- Two idler gears run side by side on one fixed pin in a wrist gear case, each on a 6205 ball bearing (25 × 52 × 15). This part sets the distance between the bearings.
- Pin: Ø25.015, standing still.
- The facing sides of the two inner rings must be 7 mm apart.
- Round the spacer, the gears' shoulders turn with a bore of Ø46, at up to 2,800 rpm and not at the same speed.
- The gears are spur gears, so axial force is slight.
- It sits in gear oil.
- One per robot, 60 a year.

The spacer may touch only the inner rings, which stand still, and must clear everything that turns. An outside of Ø31 bears on the inner rings and leaves 7.5 mm to the turning shoulders.

The bore is 25.2, so it slides over the bearing seat without disturbing it. Chamfers of 0.5 at both ends keep burrs off the pin. That leaves each face 2.4 mm wide. The inner rings' own rounded corners take 1 to 1.5 mm from the Ø25 bore outward, so contact starts at Ø27 to Ø28 and the band is 1.5 to 2 mm wide, ample for the slight axial load.

Length is the only size that matters to the gears: 7 mm between parallel faces. C45 is turned from tube and left unhardened, since nothing slides on it.

CAD program (CadQuery, mm):

```python
"""Idler spacer."""

import cadquery as cq

BALL_6205 = (25, 52, 15)
INNER_TRAIN = 152
OUTER_TRAIN = 174

height = OUTER_TRAIN - INNER_TRAIN - BALL_6205[2]

spacer = (
    cq.Workplane("XY")
    .circle(15.5)
    .circle((BALL_6205[0] + 0.2) / 2)
    .extrude(height)
)

# A lead-in at each end of the bore
spacer = spacer.edges(cq.selectors.RadiusNthSelector(0)).chamfer(0.5)

result = spacer
```
